Children will swing this robot arm, which ends in a claw and looks bent at elbow and wrist, round and round on a toy radio, and it must stay where it is left. Distances are from the robot's mid-plane along the shoulder axis: the case's side wall runs from 39.8 to 42.3 mm with a 14.2 mm bore, a rib centred at 22 has an 11.2 mm bore, and at 27 a fork 14.5 mm wide grips an O-ring of 12 x 1.5 mm that the arm carries; both bores split along the axis, so the arm is laid in. It may reach out to 65 mm, and a foot passes under it 103 mm below the axis; the toy test pulls with 67 N in any direction on the claw's root, and 100,000 a year are wanted.

PP bends before it snaps, which suits a limb that gets pulled. Arm, claw and peg are one moulding, so there is no joint to tear.

The peg is 14 mm at the wall and 11 mm at the rib. An 18 mm flange just inside the wall stops it coming out. The O-ring's groove is 12.1 mm across, so the ring stands 15.1 mm and the fork squeezes it by 20 per cent.

The bar is 14 x 8.2 mm. Sideways, 67 N at the wrist acts 39 mm from the first pocket: 2,600 N mm on about 140 mm³, edges rounded, is 19 MPa. The corner at the hub is estimated at 28, against about 30 for PP, so it has no margin and must be tested.

Solid, the arm would sink as it cools. The peg is bored 7 mm and five pockets enter the back edge, which leaves both faces closed. The claw reaches about 95 mm and clears the foot.

The model, in FreeCAD:

```python
"""Right arm."""

import FreeCAD as App
import Part
from FreeCAD import Vector
from math import cos, hypot, radians, sin, tan

PIN_DRAFT = 0.5
TORSO_X = 42.3
LEAD_IN = 0.3
UPPER_ARM, FOREARM = 36.5, 27.7
ARM_X, ARM_T, ARM_W, ARM_EDGE_R = 43.7, 8.2, 14, 1.8
CLAW_T, HUB_RECESS_DEPTH = 5.8, 6.5  # claw and hub floor are as thick as will mould
ELBOW_D, WRIST_D, JOINT_T, BOLT_AF, ELBOW_BOLT_X, WRIST_BOLT_X = 18.6, 17.2, 9.5, 10.2, 57.3, 56.4
HUB_D, HUB_X0, HUB_X1, HUB_BEVEL = 32, 43, 54.6, 2
HUB_RECESS_D, HUB_BOLT_AF, HUB_BOLT_X = 24, 15, 57.3
CLAW_L, CLAW_W, CLAW_TIP_R, CLAW_GAP, CROTCH_W = 32, 30, 1.7, 3.2, 13
RIGHT_GESTURE = (40.5, 19.5, 7.4, -1.1)
ARM_SKIN, ARM_WEB, ARM_CORE_D, JOINT_CORE_T, JOINT_CORE_H, UPPER_ARM_CORES = 2.6, 3.5, 3, 5, 8, (18.5, 26)
PEG_D = 14
SPIGOT_D = 11
PEG_BORE = 7
PEG_END_X = 20
PEG_STEP_X = 24
FLANGE_D, FLANGE_T, SEAT_T, END_PLAY = 18, 2.2, 2.5, 0.2
RING_X = 27
GROOVE_D = 12.1
GROOVE_W = 2
SEAT_X = TORSO_X - SEAT_T
FLANGE_X, COLLAR_X = SEAT_X - END_PLAY / 2, TORSO_X + END_PLAY / 2

X_AXIS, Z_AXIS = Vector(1, 0, 0), Vector(0, 0, 1)


def outline(corners, inset=0):
    """A closed wire in XY with (x, y, radius) corners, anticlockwise, moved inwards by inset."""
    points = [Vector(x, y, 0) for x, y, _ in corners]
    bends = []
    for i, (_, _, radius) in enumerate(corners):
        before = (points[i] - points[i - 1]).normalize()
        after = (points[(i + 1) % len(points)] - points[i]).normalize()
        turn, spread = before.cross(after).z, 1 + before.dot(after)
        corner = points[i] + Vector(-before.y - after.y, before.x + after.x, 0) * (inset / spread)
        if radius:
            radius -= inset if turn > 0 else -inset
            setback = radius * abs(turn) / spread
            middle = corner + (after - before).normalize() * (hypot(radius, setback) - radius)
            bends.append((corner - before * setback, middle, corner + after * setback))
        else:
            bends.append((corner,))
    edges = []
    for i, bend in enumerate(bends):
        edges.append(Part.LineSegment(bends[i - 1][-1], bend[0]).toShape())
        if len(bend) == 3:
            edges.append(Part.Arc(*bend).toShape())
    return Part.Wire(edges)


def drafted(corners, height, taper):
    """A prism on XY, up or down to height, that narrows by taper degrees."""
    end = outline(corners, abs(height) * tan(radians(taper)))
    end.translate(Vector(0, 0, height))
    return Part.makeLoft([outline(corners), end], True, True)


def across(points, x0=-60, x1=60):
    """A side profile of (y, z) points, drawn from x0 to x1."""
    profile = Part.makePolygon([Vector(x0, y, z) for y, z in points + points[:1]])
    return Part.Face(profile).extrude(Vector(x1 - x0, 0, 0))


def turned(points, axis=Z_AXIS):
    """A body of revolution from (radius, height) points about z, or (x, radius) points about x."""
    profile = Part.makePolygon([Vector(a, 0, b) for a, b in points + points[:1]])
    return Part.Face(profile).revolve(Vector(0, 0, 0), axis, 360)


def over_slope(y0, z0, y1, z1, inset, x0=-60, x1=60):
    """All that lies over the slope through two (y, z) points, lowered square to itself by inset."""
    rate = (z1 - z0) / (y1 - y0)
    drop = inset * hypot(1, rate)
    near, far = min(y0, y1) - 4, max(y0, y1) + 4
    top = max(z0, z1) + 8 + 4 * abs(rate)
    return across([(near, z0 + (near - y0) * rate - drop), (far, z0 + (far - y0) * rate - drop), (far, top), (near, top)], x0, x1)


def along(start, length, angle, side=0):
    """The (y, z) point at length from start, at an angle forward from hanging, and side above that line."""
    a = radians(angle)
    return (start[0] - length * sin(a) - side * cos(a), start[1] - length * cos(a) + side * sin(a))


ELBOW = along((0, 0), UPPER_ARM, 0)
ARM_PARTING_X = ARM_X + 3.6


def limb(half, thickness, edge):
    """Two halves drafted from the arm's parting to both faces, with rounded edges; half draws one to a height."""
    top, bottom = ARM_X + thickness - ARM_PARTING_X, ARM_X - ARM_PARTING_X
    link = half(top).fuse(half(bottom)).removeSplitter()
    ends = [e for e in link.Edges if min(abs(e.CenterOfMass.z - top), abs(e.CenterOfMass.z - bottom)) < 0.01]
    return link.makeFillet(edge, ends)


def arm_plane(x, at=(0, 0), angle=0):
    """The matrix of a plane square to the shoulder axis, whose own x runs along a link at that angle."""
    a = radians(angle)
    turn = App.Rotation(Vector(0, -sin(a), -cos(a)), Vector(0, cos(a), -sin(a)), X_AXIS, "ZXY")
    return App.Placement(Vector(x, *at), turn).toMatrix()


def bolt(plane, across_flats, height):
    """An imitation hexagon head."""
    crown, slope = across_flats / 2 - 0.7, tan(radians(30))
    corner_r = across_flats / 2 / cos(radians(30))
    hexagon = [(corner_r * cos(radians(a)), corner_r * sin(radians(a)), 0) for a in range(30, 390, 60)]
    head = drafted(hexagon, height, 1.5)
    head = head.makeFillet(1, [e for e in head.Edges if abs(e.CenterOfMass.z - height / 2) < 0.01])
    head = head.cut(turned([(crown, height), (crown + 3, height - 3 * slope), (crown + 3, height + 1), (crown, height + 1)]))
    return head.transformed(plane)


def claw_outline():
    knee, tip = CLAW_W / 2, CLAW_GAP / 2 + CLAW_TIP_R
    half = [(2.5, CROTCH_W / 2 + 0.6, 4.5), (CLAW_L, tip - CLAW_TIP_R - 0.3, CLAW_TIP_R - 0.1),
            (CLAW_L + 1, tip + CLAW_TIP_R - 0.4, CLAW_TIP_R - 0.1), (-0.5, knee, 2.5), (-6, 3, 0)]
    return half + [(a, -b, radius) for a, b, radius in reversed(half)] + [(0.8, 0, 10)]


def peg():
    """Still solid, along x from its inner end: spigot, groove for the O-ring, flange, journal and collar."""
    spigot, r, rim, near, far, back = SPIGOT_D / 2, PEG_D / 2, FLANGE_D / 2, RING_X - GROOVE_W / 2, RING_X + GROOVE_W / 2, FLANGE_X - FLANGE_T
    return turned([(PEG_END_X, 0), (PEG_END_X, spigot - LEAD_IN), (PEG_END_X + LEAD_IN, spigot), (PEG_STEP_X - 0.5, spigot), (PEG_STEP_X + 1, r),
                   (near, r), (near, GROOVE_D / 2), (far, GROOVE_D / 2), (far, r), (back - 1, r), (back, r + 1), (back + 0.1, rim),
                   (FLANGE_X - LEAD_IN, rim), (FLANGE_X, rim - LEAD_IN), (FLANGE_X, r), (COLLAR_X, r), (COLLAR_X, rim), (HUB_X0 + 0.4, rim + 1.5), (HUB_X0 + 0.4, 0)], X_AXIS)


def arm_core(centre, thick, high, reach):
    """A core from behind that ends at reach before the (y, z) centre."""
    a, b = thick / 2, high / 2
    core = drafted([(-a, -b, 1.4), (a, -b, 1.4), (a, b, 1.4), (-a, b, 1.4)], reach + ELBOW_D, -PIN_DRAFT)
    to_back = App.Rotation(Vector(-1, 0, 0), Vector(0, 0, 1), Vector(0, 1, 0), "ZXY")
    place = App.Placement(Vector(ARM_X + ARM_SKIN + thick / 2, centre[0] - reach, centre[1]), to_back)
    return core.transformed(place.toMatrix())


def arm_pockets(elbow_bend):
    """One in the forearm, two in the upper arm and one in each joint; they leave a web between them and at the front edge."""
    on_forearm = lambda length, side=0: along(ELBOW, length, elbow_bend, side)
    wrist = on_forearm(FOREARM)
    core = arm_core(on_forearm(FOREARM / 2), ARM_CORE_D, ELBOW[1] - wrist[1] - JOINT_CORE_H - 2 * ARM_WEB, ARM_W / 2 + 1)
    cores = [core.cut(over_slope(*on_forearm(0, ARM_W / 2), *on_forearm(FOREARM, ARM_W / 2), ARM_WEB))]
    cores += [arm_core((0, -down), ARM_CORE_D, ARM_CORE_D, ARM_W / 2 - ARM_WEB) for down in UPPER_ARM_CORES]
    cores += [arm_core(centre, JOINT_CORE_T, JOINT_CORE_H, width / 2 - ARM_WEB) for centre, width in ((ELBOW, ELBOW_D), (wrist, WRIST_D))]
    return cores


def arm(elbow_bend, wrist_bend, reach, side):
    """An arm on the left of the shoulder axis, upper arm hanging."""
    wrist, claw_angle = along(ELBOW, FOREARM, elbow_bend), elbow_bend + wrist_bend
    hub_r, floor, bore_end = HUB_D / 2, HUB_X1 - HUB_RECESS_DEPTH, HUB_BOLT_X - 4
    drum = outline([(HUB_X0 - 0.3, 0, 0), (HUB_X1, 0, 0), (HUB_X1, hub_r - HUB_BEVEL - 0.3, 1.4),
                    (HUB_X1 - HUB_BEVEL, hub_r - 0.25, 1.4), (ARM_PARTING_X, hub_r, 0), (HUB_X0, hub_r - 0.2, 1.4)])
    whole = Part.Face(drum).revolve(Vector(0, 0, 0), X_AXIS, 360)

    links = []
    for start, length, angle in (((0, 0), UPPER_ARM, 0), (ELBOW, FOREARM, elbow_bend)):
        bar = [(0, -ARM_W / 2, 0), (length, -ARM_W / 2, 0), (length, ARM_W / 2, 0), (0, ARM_W / 2, 0)]
        link = limb(lambda height: drafted(bar, height, 2), ARM_T, ARM_EDGE_R)
        links.append(link.transformed(arm_plane(ARM_PARTING_X, start, angle)))
    for centre, diameter, top in ((ELBOW, ELBOW_D, ELBOW_BOLT_X), (wrist, WRIST_D, WRIST_BOLT_X)):
        joint = limb(lambda height: Part.makeCone(diameter / 2, diameter / 2 - abs(height) * tan(radians(2)), abs(height),
                                                  Vector(0, 0, 0), Vector(0, 0, height)), JOINT_T, 1.2)
        links.append(joint.transformed(arm_plane(ARM_PARTING_X, centre)))
        links.append(bolt(arm_plane(ARM_X + JOINT_T - 1, centre), BOLT_AF, top - ARM_X - JOINT_T + 1))
    claw = limb(lambda height: drafted(claw_outline(), height, 2), CLAW_T, 1.1)
    links.append(claw.transformed(arm_plane(ARM_PARTING_X, along(wrist, reach, claw_angle, side), claw_angle)))
    for link in links:
        whole = whole.fuse(link).removeSplitter()

    whole = whole.cut(turned([(floor, 0), (HUB_X1 + 1, 0), (HUB_X1 + 1, HUB_RECESS_D / 2), (floor, HUB_RECESS_D / 2 - 0.3)], X_AXIS))
    whole = whole.fuse(bolt(arm_plane(floor - 1), HUB_BOLT_AF, HUB_BOLT_X - floor + 1)).removeSplitter()
    whole = whole.fuse(peg()).removeSplitter()
    for core in arm_pockets(elbow_bend):
        whole = whole.cut(core)
    whole = whole.cut(turned([(PEG_END_X - 1, 0), (bore_end, 0), (bore_end, PEG_BORE / 2 - 0.3), (PEG_END_X - 1, PEG_BORE / 2)], X_AXIS))
    return whole.removeSplitter()


def make_right_arm():
    return arm(*RIGHT_GESTURE).mirror(Vector(0, 0, 0), X_AXIS)


result = make_right_arm()
Part.show(result)
```
